The small driving wheel of a belt in a robot's upper arm sits on the end of a gear box's output shaft. Distances run from the shaft's end back toward the box.

- Shaft: 10 mm, with a parallel key 3 × 3 × 8 mm centred 7 mm from the end. The key's top lies 6.2 mm from the axis.
- Belt: HTD 5M, 9 mm wide, lying from 2 to 11 mm. The driven wheel has 36 teeth, and the ratio is 1.5.
- The box's cap begins at 13.5 mm, and a lid lies 1 mm beyond the shaft's end.
- The driven wheel holds the belt on the box's side.
- Torque: 0.67 N m at peak, reversing; up to 4,500 rpm.
- It must not creep along the shaft.
- 100 a year.

Between lid and cap there are 14.5 mm, and the belt takes 9 of them, so there is no room for a hub with a clamping screw beside the teeth. The wheel is therefore only 12.5 mm long: a rim of 1.5 mm at the shaft's end and an 11 mm toothed face. It stays 1 mm clear of the cap.

A ratio of 1.5 to 36 teeth gives 24, which is 37.06 mm across. I turn it from 6061, mill the teeth and broach the keyway. The key is straight for 5 mm, but the M4 hole above it is wider than the keyway and takes 2.65 mm out of the flank. So the key presses with 0.67 / 0.005 = 134 N on about 2.35 × 1.2 mm, or 48 MPa, which 6061-T6 bears, as it yields at some 275 MPa.

Against creeping, an M4 set screw bears on the key. Its hole enters through the toothed face, under the belt. The metal from key to groove bottom is about 10 mm thick, so a 10 mm screw disappears below the grooves and the belt never touches it.

The part in build123d (millimetres):

```python
"""Cross pulley."""

import functools
import math
from typing import NamedTuple
from build123d import *

X = Vector(1, 0, 0)
METRIC = {2: (0.4, 2.4, 4.4), 2.5: (0.45, 2.9, 5), 3: (0.5, 3.4, 6), 4: (0.7, 4.5, 7.5), 5: (0.8, 5.5, 9), 6: (1, 6.6, 11), 8: (1.25, 9, 14), 10: (1.5, 11, 17)}
SUNK_HEAD = 2.24  # times the thread, ISO 10642


class Holes(NamedTuple):
    """A pattern of like holes. spots lie on the face that they enter, out is that face's normal, sink the depth of a counterbore."""

    kind: str
    size: float
    spots: list
    out: Vector
    depth: float
    through: bool = True
    sink: float = 0

    @property
    def drill(self):
        return {"tapped": round(self.size - METRIC.get(self.size, (0,))[0], 2), "reamed": self.size, "plain": self.size}.get(self.kind) or METRIC[self.size][1]

    @property
    def drill_depth(self):
        return self.depth + 2 * METRIC[self.size][0] if self.kind == "tapped" and not self.through else self.depth


def ring_of(pitch_d, count, start=0, centre=(0, 0)):
    turns = [math.radians(start + 360 * k / count) for k in range(count)]
    return [(centre[0] + pitch_d / 2 * math.cos(t), centre[1] + pitch_d / 2 * math.sin(t)) for t in turns]


def level(z):
    return Plane.XY.offset(z)


class Profile(NamedTuple):
    """Half section of a turned piece: (radius, z) corners of its outside and of its bore, both with z rising."""

    outside: list
    inside: list


def turned(outside, inside=(), edge=0.3):
    """From steps (diameter, z from, z to); a pair of diameters is a cone. Every square outer corner is chamfered."""
    def run(steps):
        points = [(d / 2, z) for size, *span in steps for d, z in zip(size if isinstance(size, tuple) else (size, size), span)]
        return [p for k, p in enumerate(points) if not k or p != points[k - 1]]

    outer, inner = run(outside), run(inside or [(0, outside[0][1], outside[-1][2])])
    loop, broken = [Vector(p) for p in outer + inner[::-1]], []
    for before, here, after in zip([loop[-1]] + loop, loop, loop[1:] + loop[:1]):
        come, go = here - before, after - here
        size = round(min(edge, 0.35 * come.length, 0.35 * go.length), 1)
        square = come.normalized().cross(go.normalized()).Z > 0.99 and here.X > 0 and size > 0
        broken.append([(round(p.X, 3), round(p.Y, 3)) for p in ((here - come.normalized() * size, here + go.normalized() * size) if square else (here,))])
    return Profile(sum(broken[: len(outer)], []), sum(broken[len(outer) :], [])[::-1])


KEY_CLEARANCE = 0.3


class Mitre(NamedTuple):
    """A straight mitre gear. tip is its outside diameter; back and fixed_at, the place of its pin, key or screw, are measured from the apex."""

    module: float
    teeth: int
    face: float
    tip: float
    bore: float
    hub: float
    back: float
    boss: float
    fixed_at: float


ELBOW_WHEEL = Mitre(1.5, 20, 6, 32.5, 10, 24, 23, 12.5, 17.5)
SMALL_TEETH = 24
GROOVE_D, GROOVE_DEPTH, TIP_R = 3.2, 2.15, 0.5  # the HTD 5M groove of ISO 13050
RIM = 1.5
NARROW_FACE = 11
SMALL_RIM_D, LARGE_RIM_D = 42, 62


def pulley_d(teeth, pitch=5):
    return round(teeth * pitch / math.pi - {5: 1.14, 3: 0.76}[pitch], 2)


def groove_spots(teeth):
    return ring_of(pulley_d(teeth) - 2 * GROOVE_DEPTH + GROOVE_D, teeth)


CROSS_D = ELBOW_WHEEL.bore
KEY, KEY_FLOOR = (3, 8), CROSS_D / 2 - 1.8  # DIN 6885 A 3 x 3 x 8
KEY_TOP = KEY_FLOOR + KEY[0]
CROSS_PULLEY = turned([(SMALL_RIM_D, 0, RIM + NARROW_FACE)], [(CROSS_D, 0, RIM + NARROW_FACE)])
CROSS_PULLEY_SCREW = Holes("tapped", 4, [Vector(pulley_d(SMALL_TEETH) / 2, 0, RIM + NARROW_FACE / 2)], X, pulley_d(SMALL_TEETH) / 2 - 4.5)


def polygon(points):
    with BuildSketch() as sketch:
        Polygon(*points, align=None)
    face = sketch.sketch.face()
    return face if face.normal_at().Z > 0 else -face


def section(profile):
    return Plane.XZ * polygon(profile.outside + profile.inside[::-1])


def discs(d, spots=((0, 0),)):
    with BuildSketch() as sketch:
        with Locations(*spots):
            Circle(d / 2)
    return sketch.sketch


def oblong(width, height, radius=0, centre=(0, 0)):
    with BuildSketch() as sketch:
        with Locations(centre):
            RectangleRounded(width, height, radius) if radius else Rectangle(width, height)
    return sketch.sketch


def span(u0, u1, v0, v1, radius=0):
    return oblong(abs(u1 - u0), abs(v1 - v0), radius, ((u0 + u1) / 2, (v0 + v1) / 2))


def facing(spots, out):
    return [Plane(spot, z_dir=out).location for spot in spots]


def drill(*patterns):
    """Cuts hole patterns in the piece being built."""
    for holes in patterns:
        with Locations(*facing(holes.spots, holes.out)):
            blade = dict(align=(Align.CENTER, Align.CENTER, Align.MAX), mode=Mode.SUBTRACT)
            Cylinder(holes.drill / 2, holes.drill_depth, **blade)
            if holes.kind == "tapped":
                Cylinder(holes.size / 2, holes.depth, **blade)
            elif holes.kind == "counterbored":
                Cylinder(METRIC[holes.size][2] / 2, holes.sink, **blade)
            elif holes.kind == "countersunk":
                Cone(holes.drill / 2, SUNK_HEAD * holes.size / 2, (SUNK_HEAD * holes.size - holes.drill) / 2, **blade)


def keyway(width, to):
    """The section of a hub's DIN 6885 keyway, toward +x."""
    return span(0, to + KEY_CLEARANCE, -width / 2, width / 2)


@functools.cache
def toothed_outline(teeth):
    radius = pulley_d(teeth) / 2
    with BuildSketch() as outline:
        Circle(radius)
        with Locations(*groove_spots(teeth)):
            Circle(GROOVE_D / 2, mode=Mode.SUBTRACT)
        fillet([corner for corner in outline.vertices() if Vector(corner).length > radius - 0.01], TIP_R)
    return outline.sketch


def cut_teeth(teeth, face):
    """Cuts a pulley's blank above its rim down to the teeth."""
    extrude(level(RIM) * discs(LARGE_RIM_D + 2).cut(toothed_outline(teeth)), face, mode=Mode.SUBTRACT)


with BuildPart() as pulley:
    revolve(section(CROSS_PULLEY))
    cut_teeth(SMALL_TEETH, NARROW_FACE)
    extrude(keyway(KEY[0], KEY_TOP), RIM + NARROW_FACE, mode=Mode.SUBTRACT)
    drill(CROSS_PULLEY_SCREW)

result = pulley.part
```
